Inside a turning shaft of 22 mm bore stands a fixed stem that brings three air lines, at up to 8 bar, to an air distributor and keeps it from turning against 1.1 N m. With heights from the unit's base and angles from the working station, its foot rests at 10 mm in a 20 mm socket, 2.5 mm deep, with a flat 9 mm off the axis at 90° and corners rounded to 1.6 mm beside it; the socket's floor has air holes at radius 5.2 (30, 150, 270°) and M3 screws at radius 6.5 (90, 210, 330°). The distributor's face lies at 108.5 mm and takes three 6 mm plug-in tubes, 16 mm long, in sockets 8 mm deep in each piece, at the same radius and angles as the air holes, and a 4 mm dowel at radius 16, 90°; above 102 mm the surrounding bore widens to 48 mm. 150 are made a year, for dry indoor use.

Three air lines have to share a rod that clears a 22 mm bore. At 20 mm diameter, lines of 4.5 mm leave 2.5 mm of wall outside and 4.5 mm between them, plenty for 8 bar.

The stem is 97.5 mm long. Drilled from one end, each line would be 22 diameters deep; drilled from both, it is 11, and the drills meet in the middle. It is turned from 6061-T6 against the tailstock.

At the top a 40 mm flange fits the wider bore and carries the dowel at 16 mm radius, where 1.1 N m becomes only 69 N. It ends at 107.5, 1 mm short of the distributor. The tube sockets are reamed, with lead-ins for O-rings.

At the foot a flat sets the angle, and three M3 threads hold the stem down. The flat's two upright edges are broken by 0.3 mm; sharp, they would foul the socket's rounded corners by about 0.02 mm. Each line has a 7 mm recess, 0.75 deep, for a face seal. Seals and threads stand close here, with about 1 mm between them.

The part in FreeCAD (millimetres):

```python
"""Stem."""

import FreeCAD as App
import Part
from FreeCAD import Vector
from math import cos, radians, sin, tan

PITCH = {2.5: 0.45, 3: 0.5, 4: 0.7, 5: 0.8, 6: 1, 7: 1, 8: 1.25, 10: 1.5}  # ISO 261
DRILL_POINT = 140
LEAD = 0.5  # lead-in chamfer
EDGE = 0.3  # broken edge
PILOT_PLAY = 0.015
TIGHT = -0.02  # reamer for an m6 dowel

UP = Vector(0, 0, 1)
DOWN = Vector(0, 0, -1)


def polar(r, angle, z=0):
    return Vector(r * cos(radians(angle)), r * sin(radians(angle)), z)


def circle_of(pattern, z):
    """The spots of a bolt circle (radius, count, first angle)."""
    r, count, first = pattern
    return [polar(r, first + k * 360 / count, z) for k in range(count)]


FACE_SEAL = 0.75  # seat depth for a 1 mm cord
STEM_R, STEM_FLAT = 10, 9
COVER_TOP = 10
LINE_CIRCLE, STEM_CIRCLE, CORE_DOWEL = (5.2, 3, 30), (6.5, 3, 90), (16, 1, 90)  # from the working station
STEM_FLANGE_R, STEM_FLANGE_Z, STEM_TOP = 20, 103, 107.5
JUMPER_D = 6
JUMPER_SOCKET = 8


def chamfered(corners):
    """The plain corners of an outline whose corners (x, y, size) are chamfered."""
    out = []
    for before, here, after in zip(corners[-1:] + corners[:-1], corners, corners[1:] + corners[:1]):
        if len(here) == 2:
            out.append(here)
        else:
            at = Vector(here[0], here[1], 0)
            for other in (before, after):
                p = at + (Vector(other[0], other[1], 0) - at).normalize() * here[2]
                out.append((p.x, p.y))
    return out


def turned(corners):
    """A piece revolved about Z from its half section (radius, z)."""
    points = [Vector(0, r, z) for r, z in chamfered(corners)]
    section = Part.Face(Part.makePolygon(points + points[:1]))
    return section.revolve(Vector(0, 0, 0), UP, 360)


def hole_form(d, depth, thread=0, counter=(), sink=0):
    """What drill, counterbore and tap take out of one hole."""
    top = counter[1] if counter else 0
    wall = [(counter[0] / 2, 0), (counter[0] / 2, top)] if counter else []
    wall += [(sink / 2, top), (d / 2, top + (sink - d) / 2)] if sink else [(d / 2, top)]
    if thread:
        core = round(d - PITCH[d] + 0.001, 2 if d <= 3 else 1)
        wall += [(d / 2, thread), (core / 2, thread)]
    r = wall[-1][0]
    point = r / tan(radians(DRILL_POINT / 2))
    return turned([(0, 0)] + wall + [(r, depth), (0, depth + point)])


def holes(spots, way, form):
    """The solids to subtract for a pattern of like holes, from their spots on a face along one way."""
    turn = App.Rotation(Vector(1, 0, 0), 180 if way == DOWN else 0)
    return [form.transformed(App.Placement(spot, turn).toMatrix()) for spot in spots]


STEM_BOSS_TOP = 12.5

STEM_SECTION = [(0, COVER_TOP), (STEM_R - PILOT_PLAY, COVER_TOP, LEAD), (STEM_R - PILOT_PLAY, STEM_FLANGE_Z), (STEM_FLANGE_R, STEM_FLANGE_Z, EDGE),
                (STEM_FLANGE_R, STEM_TOP, LEAD), (0, STEM_TOP)]
STEM_REACH = (STEM_TOP - COVER_TOP) / 2 + 0.2  # the lines are drilled from both ends

# air lines
STEM_HOLES = holes(circle_of(LINE_CIRCLE, COVER_TOP), UP, hole_form(4.5, STEM_REACH, counter=(7, FACE_SEAL)))
STEM_HOLES += holes(circle_of(LINE_CIRCLE, STEM_TOP), DOWN, hole_form(4.5, STEM_REACH))
# jumper sockets
STEM_HOLES += holes(circle_of(LINE_CIRCLE, STEM_TOP), DOWN, hole_form(JUMPER_D, JUMPER_SOCKET, sink=JUMPER_D + 2 * LEAD))
# dowel hole
STEM_HOLES += holes(circle_of(CORE_DOWEL, STEM_TOP), DOWN, hole_form(round(4 + TIGHT, 2), 6, sink=4 + 2 * EDGE))
# foot threads
STEM_HOLES += holes(circle_of(STEM_CIRCLE, COVER_TOP), UP, hole_form(3, 10.5, thread=8.5))


def stem_flat():
    """Its ends slope, which breaks the flat's two upright edges: they clear the socket's rounded corners."""
    flat_half = ((STEM_R - PILOT_PLAY) ** 2 - STEM_FLAT ** 2) ** 0.5 - EDGE
    right = [(flat_half, STEM_FLAT), (STEM_R, STEM_FLAT - (STEM_R - flat_half) * tan(radians(13))), (STEM_R, STEM_FLAT + 8)]
    points = [Vector(x, y, STEM_BOSS_TOP + 0.5) for x, y in right + [(-x, y) for x, y in right[::-1]]]
    return Part.Face(Part.makePolygon(points + points[:1]))


part = turned(STEM_SECTION)
part = part.cut(stem_flat().extrude(DOWN * 4))
part = part.cut(STEM_HOLES)

result = part
Part.show(result)
```
